One light part should carry two antennas at a drone's tail. Datum: the lower body plate's top face, midway between two 5 mm posts at x = ±10; y points aft. The upper plate's underside is at z = 40, and both plates end at y = 5. Another holder fills the posts' lowest 7 mm.

- Video whip, 150 mm long, leaning aft, 36° above level, at x = 0. Its SMA jack has a 6.35 mm thread 10 mm long and a hexagon 8 mm across flats, 2 mm thick, behind the panel. A 2 mm nut holds it, and the plug needs 5 mm of thread. The jack must not turn.
- Receiver antenna, upright, centred at (-24, 17, 35.5): body 4 mm thick, 32 mm long, with a 3.4 mm stem towards the nose.

Whip and jack weigh about 15 g; landings reach 4 g. Quantity 200 a year.

The shape has a slanted tube, clips and a hidden hexagon, so I print it in PA12 powder, which needs no supports and is springy enough to clip. At 4 g the whip pulls with only 0.6 N.

Two sleeves with 5.3 mm bores slide over the posts from z = 7 to 39.7, just short of the upper plate. From them a 13 mm boss rises aft at 36°. Its end wall is 3 mm thick: with the 2 mm nut, that leaves the 5 mm of thread the plug needs. Behind the wall an 8.3 mm hexagonal pocket keeps the jack from turning. The boss is bored to 9.8 mm for jack and cable, and has a window through its sides.

The upright antenna sits in two clips, each 11 mm high, with 4.2 mm seats and 3.4 mm mouths that open aft. A 4 mm gap between them takes the stem, so the antenna cannot slide up or down. A 4.6 mm spine joins the clips, and an arm ties them to the nearer sleeve.

The part in CadQuery (millimetres):

```python
"""Upper antenna holder. Carries the video whip's jack and the upright T antenna."""

import math

import cadquery as cq

BAY_H = 40
REAR_COLUMN = (10, 136)
MOUNT_D = 8.4
MOUNT_BORE = 5.3
MOUNT_H = BAY_H - 0.3
LOW_MOUNT_H = 7
CLIP_BORE, CLIP_MOUTH, CLIP_D, CLIP_H, CLIP_SPINE_D = 4.2, 3.4, 6.4, 11, 4.6
STEM_ROOM = 4
UPRIGHT_ANTENNA_AT = (-24, 17, 35.5)
WHIP_ANGLE, WHIP_ROOT, WHIP_BOSS_D, WHIP_BOSS_L, WHIP_WALL, WHIP_BOSS_BORE = 36, (0, 6, 26), 13, 36, 3, 9.8
WHIP_WINDOW, WHIP_WINDOW_Z = (14, 4), -15
SMA_D = 6.35
SMA_FLANGE_T = 2
SMA_AF = 8


def column_sleeves():
    height = MOUNT_H - LOW_MOUNT_H
    base = cq.Workplane("XY", origin=(0, 0, LOW_MOUNT_H))
    web = base.box(2 * REAR_COLUMN[0], 4, height, centered=(True, False, False))
    return base.rarray(2 * REAR_COLUMN[0], 1, 2, 1).circle(MOUNT_D / 2).extrude(height).union(web)


def arm(start, end, width, bottom):
    """A round-ended bar between two points, as high as a clip."""
    dx, dy = end[0] - start[0], end[1] - start[1]
    return (
        cq.Workplane("XY", origin=(0, 0, bottom))
        .center((start[0] + end[0]) / 2, (start[1] + end[1]) / 2)
        .slot2D(math.hypot(dx, dy) + width, width, math.degrees(math.atan2(dy, dx)))
        .extrude(CLIP_H)
    )


def clip(x, y, bottom):
    base = cq.Workplane("XY", origin=(x, y, bottom))
    mouth = base.box(CLIP_MOUTH, CLIP_D, CLIP_H, centered=(True, False, False))
    ring = base.circle(CLIP_D / 2).circle(CLIP_BORE / 2).extrude(CLIP_H).cut(mouth)
    return ring.union(arm((x - 4.4, y - 5), (x, y - 4.4), 3.4, bottom))


whip_dir = cq.Vector(0, math.cos(math.radians(WHIP_ANGLE)), math.sin(math.radians(WHIP_ANGLE)))
WHIP_SEAT = cq.Plane(
    origin=cq.Vector(*WHIP_ROOT) + whip_dir * WHIP_BOSS_L,
    xDir=cq.Vector(1, 0, 0),
    normal=whip_dir,
)

x, y, z = UPRIGHT_ANTENNA_AT
low, high = z - STEM_ROOM / 2 - CLIP_H, z + STEM_ROOM / 2
seat = cq.Workplane(WHIP_SEAT)

boss = (
    seat.circle(WHIP_BOSS_D / 2)
    .extrude(-(WHIP_BOSS_L + WHIP_BOSS_D))
    .cut(cq.Workplane("XZ", origin=(0, 1, 0)).rect(200, 200).extrude(100))
)
spine = (
    cq.Workplane("XY", origin=(x - 4.4, y - 5, low))
    .circle(CLIP_SPINE_D / 2)
    .extrude(STEM_ROOM + 2 * CLIP_H)
)
column_bores = (
    cq.Workplane("XY")
    .rarray(2 * REAR_COLUMN[0], 1, 2, 1)
    .circle(MOUNT_BORE / 2)
    .extrude(BAY_H)
)

jack_hole = seat.circle((SMA_D + 0.3) / 2).extrude(-WHIP_WALL)
boss_bore = (
    seat.workplane(offset=-WHIP_WALL - SMA_FLANGE_T - 1)
    .circle(WHIP_BOSS_BORE / 2)
    .extrude(-(WHIP_BOSS_L + WHIP_BOSS_D))
)
window = seat.workplane(offset=WHIP_WINDOW_Z).box(WHIP_BOSS_D, WHIP_WINDOW[1], WHIP_WINDOW[0])
# keeps the jack from turning
hex_pocket = (
    seat.workplane(offset=-WHIP_WALL)
    .polygon(6, (SMA_AF + 0.3) / math.cos(math.pi / 6))
    .extrude(-SMA_FLANGE_T - 1)
)

result = (
    boss.union(column_sleeves())
    .union(arm((-REAR_COLUMN[0], 0), (x, y - 5), 3.4, low))
    .union(spine)
    .union(clip(x, y, low))
    .union(clip(x, y, high))
    .cut(column_bores)
    .cut(jack_hole)
    .cut(boss_bore)
    .cut(window)
    .cut(hex_pocket)
)
```
